Needed: the soft face of a suction pad that lifts glass outdoors, 320 a year. It seals on the pane, carries the grip and must be changed on site without tools.

- It goes on a flat aluminium disc, 264 mm across, with a rim 10 mm thick. Behind the rim a flat ring 26 mm wide is free.
- An air port lies 62 mm from the disc's centre. Its strainer has a 16 mm hexagon and stands 7 mm proud of the disc's front.
- Pull on the pane: at least 4.5 kN at 72 kPa.
- At 80 kPa the disc must not touch the glass, and no part of the face may be cut off from the port.
- An upright pane drags on it with up to 2 kN.
- The next pad's centre is 348 mm away.
- Sun, rain and ozone.

A pull of 4.5 kN at 72 kPa needs a circle of at least 282 mm. The lip seals on 296 mm and gives 4.95 kN, and at 300 mm overall it clears the next pad.

The drag of 2 kN then needs a friction of 0.4. Clean dry glass gives 0.5 or more, which holds 2.5 kN. Wet glass can give as little as 0.2, which holds only 1 kN, half of what is needed. So pane and seal must be wiped dry before an upright lift, and no pane may be held upright in the rain.

Lip and support are separate. The thin lip stands 9 mm ahead of three ring-shaped ribs, so it meets the glass first and bends back. Then the ribs take the load: 5.5 kN at 80 kPa on about 6,700 mm² is 0.8 N/mm², easy for rubber. They are 12 mm high from the disc, which keeps the strainer 5 mm off the pane. Six grooves, 8 mm wide and 4 mm deep, cross the ribs so that the whole face is pumped. A 22 mm hole clears the strainer.

To hold without tools, the bore is 1 mm smaller than the disc, and eight hooks 28 mm wide snap behind the rim. EPDM stands sun and ozone. It is compression moulded; the ribs have draft, and the hooks are stretched off the mould.

CAD program (build123d, mm):

```python
"""Pad seal."""

from build123d import *

PAD_D = 300
PAD_DISC_D = 264
PAD_RIM_T = 10
PAD_PORT, SCREEN_HOLE = 62, 22  # the port's distance from the centre; the hole round its strainer
SEAL_SKIN, SEAL_STRETCH, SEAL_HOOK, HOOK_W, HOOKS = 2.5, 0.5, 8, 28, 8  # the seal is stretched over the disc's rim and hooks behind it
SEAL_RIBS, RIB_W, RIB_H, RIB_GROOVES, GROOVE_DEEP = (39, 79, 117), 5, 12, 6, 4  # the ribs bear the glass; grooves across them let the whole face be pumped
UP = (Align.CENTER, Align.CENTER, Align.MIN)
CUT = Mode.SUBTRACT


def rod(d, start, end, mode=Mode.ADD):
    """A round bar, or with CUT a hole, between two points."""
    start, end = Vector(start), Vector(end)
    with Locations(Plane(start, z_dir=end - start)):
        Cylinder(d / 2, (end - start).length, align=UP, mode=mode)


def block(x, y, z, mode=Mode.ADD):
    """A block between the limits x, y and z."""
    with Locations((sum(x) / 2, sum(y) / 2, sum(z) / 2)):
        Box(x[1] - x[0], y[1] - y[0], z[1] - z[0], mode=mode)


def spin(profile, plane=Plane.XY, mode=Mode.ADD):
    """Revolves (radius, height) corners about the plane's normal."""
    half = Face(Wire.make_polygon([plane.from_local_coords((r, 0, z)) for r, z in profile]))
    revolve(half, Axis(plane.origin, plane.z_dir), mode=mode)


RIM_R = PAD_DISC_D / 2
SEAL_BACK = [(0, 0), (RIM_R - SEAL_STRETCH, 0), (RIM_R - SEAL_STRETCH, PAD_RIM_T + SEAL_SKIN), (RIM_R + 4, PAD_RIM_T + SEAL_SKIN), (RIM_R + 6, -5), (PAD_D / 2, -19)]
SEAL_FACE = [(PAD_D / 2 - 2, -21), (RIM_R - 1, -8), (RIM_R - 4, -SEAL_SKIN),
             *((r + side * (RIB_W / 2 + draft), z) for r in SEAL_RIBS[::-1] for side, draft, z in ((1, 1, -SEAL_SKIN), (1, 0, -RIB_H), (-1, 0, -RIB_H), (-1, 1, -SEAL_SKIN))), (0, -SEAL_SKIN)]

with BuildPart() as seal:
    spin(SEAL_BACK + SEAL_FACE)
    with PolarLocations(RIM_R, HOOKS):
        block((-SEAL_HOOK, 1), (-HOOK_W / 2, HOOK_W / 2), (PAD_RIM_T - SEAL_STRETCH, PAD_RIM_T + SEAL_SKIN))
    with PolarLocations(0, RIB_GROOVES):
        block((SEAL_RIBS[0] - 2 * RIB_W, SEAL_RIBS[-1] + RIB_W), (-GROOVE_DEEP, GROOVE_DEEP), (-RIB_H, GROOVE_DEEP - RIB_H), CUT)
    rod(SCREEN_HOLE, (0, PAD_PORT, -SEAL_SKIN), (0, PAD_PORT, 0), CUT)

result = seal.part
```
